- Houses the left wheel's gears, and is also the wheel's swing arm.
- Datum: axle axis; (rearward, upward) in mm; depth outboard from the gear cover's face.
- Gear axes: (0, 0), (2.8, 31.9), (13.4, 61.0). Tip radii 26.7, 25.7, 22.5. The last two end at depth 16.3 and turn on 4 and 3 mm dowels.
- Axle: two 608 bearings, the first at depth 16.5, and a 22 × 5 seal.
- Motor at (31.8, 79.4), outboard: 10 mm spigot, two M2.5 screws 16 apart.
- Pivot: 6 mm pin at (65, 0), between cheeks 16.6 apart.
- Spring: 14 outside, 26 N, pushing forward at (38.5, 40), depth 8.
- The robot's body rests on a 10 mm pad at (0, 103), depth 8; worst load 64 N.
- Lower stop: in a hollow the arm drops up to 18°, onto a 10 mm pad that meets its underside at (45, −8) on the arm, depth 8.
- Wheel: inner face at depth 21.5, hollow 99 across to depth 46.
- Wet, gritty; 300 a year.

One moulding in glass-filled nylon carries gears, wheel, pivot and body load, so the axes keep their places relative to each other.

The gear room follows the train with at least 1.0 mm round the teeth. It is 16.5 mm deep, with 2.5 mm walls and a 3 mm floor that ends 2 mm short of the wheel. The room leans toward the narrow pocket beside the spring's seat, so that pocket ends at height 36, which leaves the full 2.5 mm. Carried on to 42, it would thin the room's wall to 1.1 mm at the pocket's upper corner. A nose reaches 43.5 mm out into the wheel's hollow. It holds both bearings, 6 mm apart against a shoulder, and the seal. Moulded seats wouldn't run true enough, so they are moulded undersize and bored to 21.95 mm.

A lug rises straight above the axle to the pad. It is hollow, with about 95 mm² of section near its top, so 64 N is under 1 MPa. The arm to the pivot is 16 mm wide, which leaves 0.6 mm between the cheeks, and is pocketed to keep its walls even. A hood holds the spring's end. Everything opens toward the cover or the wheel, so the mould needs no slides.

CAD program (CadQuery, mm):

```python
"""Left gearcase."""

from math import acos, atan2, cos, degrees, hypot, radians, sin, tan
import cadquery as cq

WALL = 2.5
DRAFT = 1.0
SLOPE = tan(radians(DRAFT))
SHUT_OFF = 3.5  # the lean of an edge along which a mould's halves meet
CORNER_R, THIN_CORNER_R = 1.3, 1  # inside corners have half a wall of radius
BOSS_D = 6.5
PILOT_D = 2.3
SIDES = (1, -1)
WHEEL_D = 120
AXLE_Z = WHEEL_D / 2
SWING_L = 65
CASE_DEEP = 16.5
CASE_H = 19.5
SWING_W, SWING_R, SWING_PIN_D = 16, 8, 6
STAGES = ((1, 12, 52), (1, 12, 50), (0.8, 10, 55))  # module, pinion, wheel, from the axle to the motor: 99.3 to 1
STAGE_WAYS = (85, 70, 45)
GEAR_PIN_D = (4, 3)
GEAR_PIN_L = (24, 22)
GEAR_PIN_Z = -1.7
BEARING_D = 22
BEARING_W = 7
BEARING_GAP = 6
NOSE_H = 43.5
MOTOR_BOSS_D = 10
MOTOR_SCREW_R = 8
SPRING_U, SPRING_V, STOP_U, PAD_T, LUG_W = 38.5, 40, 45, 3, 11
WELL_TOP = 166


def polar(r, angle, about=(0, 0)):
    return about[0] + r * cos(radians(angle)), about[1] + r * sin(radians(angle))


def centres(stage):
    return stage[0] * (stage[1] + stage[2]) / 2


GEAR_AT = [(0, 0)]  # axle, second cluster, first cluster, motor
for stage, heading in zip(STAGES, STAGE_WAYS):
    GEAR_AT.append(polar(centres(stage), heading, GEAR_AT[-1]))
GEAR_ROOM = [m * (z / 2 + 1) + 1 for m, _, z in STAGES] + [15.5]
MOTOR_TURN = STAGE_WAYS[2] + 90
COVER_SCREWS = [polar(GEAR_ROOM[k] + WALL + 2.2, way, GEAR_AT[k]) for k, way in ((0, 215), (0, 315), (1, 150), (3, 75))]
LUG_V = WELL_TOP - PAD_T - AXLE_Z


def belt(*circles):
    """The outline that a belt takes from each circle (x, y, r) to the next."""
    sketch = cq.Sketch()
    for x, y, r in circles:
        sketch = sketch.push([(x, y)]).circle(r).reset()
    for a, b in zip(circles, circles[1:]):
        way = degrees(atan2(b[1] - a[1], b[0] - a[0]))
        off = degrees(acos((a[2] - b[2]) / hypot(b[0] - a[0], b[1] - a[1])))
        start = polar(a[2], way - off, a)
        sketch = sketch.polygon([start, polar(b[2], way - off, b), polar(b[2], way + off, b), polar(a[2], way + off, a), start])
    return sketch.clean()


def turned(*points):
    """The solid of an outline (r, z) revolved about z."""
    return cq.Workplane("XZ").polyline(points).close().revolve(360, (0, 0, 0), (0, 1, 0))


def rods(places, d, z0, z1):
    return cq.Workplane("XY", origin=(0, 0, z0)).pushPoints(places).circle(d / 2).extrude(z1 - z0)


def boss(at, d, root, tip):
    """A drafted round boss, d across at its tip."""
    return cq.Workplane(obj=cq.Solid.makeCone(d / 2 + (tip - root) * SLOPE, d / 2, tip - root, cq.Vector(*at, root)))


def drafted(sketch, height):
    """The sketch drawn up to a height and narrowing on the way."""
    return cq.Workplane("XY").placeSketch(sketch).extrude(height, taper=DRAFT)


def rib(xs, ys, height):
    return (
        cq.Workplane("XY")
        .center(sum(xs) / 2, sum(ys) / 2)
        .rect(xs[1] - xs[0], ys[1] - ys[0])
        .extrude(height, taper=DRAFT)
    )


def corners(body):
    """The sharp edges of a body, but for those at its open mouth, z = 0."""
    sharp = []
    faces = [(face, face.Edges()) for face in body.faces().vals()]
    for edge in body.edges().vals():
        middle = edge.positionAt(0.5)
        normals = [face.normalAt(middle) for face, edges in faces if any(edge.isSame(e) for e in edges)]
        if len(normals) == 2 and degrees(normals[0].getAngle(normals[1])) > 30 and abs(middle.z) > 0.01:
            sharp.append(edge)
    return sharp


def eased(body, radius=CORNER_R):
    """A pocket or its outside, with every corner rounded; it is open at z = 0."""
    return body.newObject(corners(body)).fillet(radius)


def pilot(end, d=PILOT_D):
    """The hole for a thread-forming screw, with its lead-in."""
    return turned((0, 0), (d / 2 + 0.4, 0), (d / 2, 0.4), (d / 2, end), (0, end))


def case_plan(out=0):
    return belt(*[(*at, r + out) for at, r in zip(GEAR_AT, GEAR_ROOM)])


def spring_hood():
    """It stands round the wheel spring's end; its open side leans."""
    height, edge = CASE_H - 1.5, SPRING_U + 4
    keep = (
        cq.Workplane("XZ")
        .polyline([(0, 0), (edge, 0), (edge - height * tan(radians(SHUT_OFF)), height), (0, height)])
        .close()
        .extrude(100, both=True)
    )
    return rib((28, SPRING_U + 6), (SPRING_V - 9.6, SPRING_V + 9.6), height).intersect(keep)


BEARING_SEAT_D = BEARING_D - 0.05

r, shoulder = BEARING_SEAT_D / 2, CASE_DEEP + BEARING_W
lug = [(-LUG_W, GEAR_AT[2][1]), (LUG_W, GEAR_AT[2][1]), (LUG_W / 2, LUG_V + 0.14), (-LUG_W / 2, LUG_V + 0.14)]  # the body stands on it
lug_inside = cq.Workplane("XY").polyline(lug).close().offset2D(-WALL).val()
lug_pocket = cq.Sketch().face(lug_inside).face(case_plan(WALL + 0.2), mode="s")

case = (
    eased(drafted(case_plan(WALL), CASE_H), CASE_H - CASE_DEEP)
    .union(drafted(belt((25, 0, SWING_R + 0.14), (SWING_L, 0, SWING_R + 0.14)), SWING_W))
    .union(drafted(cq.Sketch().polygon([*lug, lug[0]]), SWING_W))
)
roots = [e for e in corners(case) if e.Length() > SWING_W - 1 and e.Center().z < SWING_W - 1 and e.Center().y < LUG_V - 1]
case = case.newObject(roots).fillet(CORNER_R)  # the roots of arm and lug
for at in COVER_SCREWS:
    case = case.union(boss(at, BOSS_D + 0.2, 0, 10))
case = case.union(spring_hood())

# the bearings' nose, with a fillet round its foot
case = (
    case.union(boss((0, 0), BEARING_D + 4.4, CASE_DEEP, NOSE_H))
    .edges(cq.selectors.NearestToPointSelector((0, 0, CASE_H)))
    .fillet(CORNER_R)
)

case = case.cut(eased(drafted(lug_pocket, SWING_W - WALL), THIN_CORNER_R))
for at, d, length in zip(GEAR_AT[1:], GEAR_PIN_D, GEAR_PIN_L):
    case = case.union(boss(at, d + 4, CASE_H, GEAR_PIN_Z + length + 1.3))
case = case.cut(eased(drafted(case_plan(), CASE_DEEP)))
for us in ((GEAR_ROOM[0] + WALL + 0.5, STOP_U - 1), (STOP_U + 1, SWING_L - 6)):  # the arm's pockets
    case = case.cut(eased(rib(us, (WALL - SWING_R, SWING_R - WALL), SWING_W - WALL)))
case = case.cut(rib((SPRING_U - 0.14, SPRING_U + 8), (SPRING_V - 7.5, SPRING_V + 7.5), SWING_W - 0.6))
case = case.cut(rib((GEAR_AT[1][0] + GEAR_ROOM[1] + WALL + 2, SPRING_U - WALL), (SPRING_V - 7.5, SPRING_V - 4), SWING_W - 0.6))  # any higher, it would thin the gear room's wall
case = case.cut(
    turned((0, CASE_DEEP), (r + 0.4, CASE_DEEP), (r, CASE_DEEP + 0.4), (r, shoulder), (r - 1.4, shoulder), (r - 1.3, shoulder + BEARING_GAP), (r, shoulder + BEARING_GAP),
           (r, NOSE_H - 0.5), (r + 0.5, NOSE_H), (0, NOSE_H))
)

swing_r = (SWING_PIN_D + 0.15) / 2
swing_hole = turned((0, 0), (swing_r + 0.5, 0), (swing_r, 0.5), (swing_r, SWING_W - 0.5), (swing_r + 0.5, SWING_W), (0, SWING_W))
case = case.cut(swing_hole.translate((SWING_L, 0, 0)))
for at, d, length in zip(GEAR_AT[1:], GEAR_PIN_D, GEAR_PIN_L):
    case = case.cut(rods([at], d - 0.03, CASE_DEEP, GEAR_PIN_Z + length))
case = case.cut(rods([GEAR_AT[3]], MOTOR_BOSS_D + 0.1, CASE_DEEP, CASE_H))
case = case.cut(rods([polar(s * MOTOR_SCREW_R, MOTOR_TURN, GEAR_AT[3]) for s in SIDES], 2.7, CASE_DEEP, CASE_H))
for at in COVER_SCREWS:
    case = case.cut(pilot(8.2).translate((*at, 0)))

result = case
```
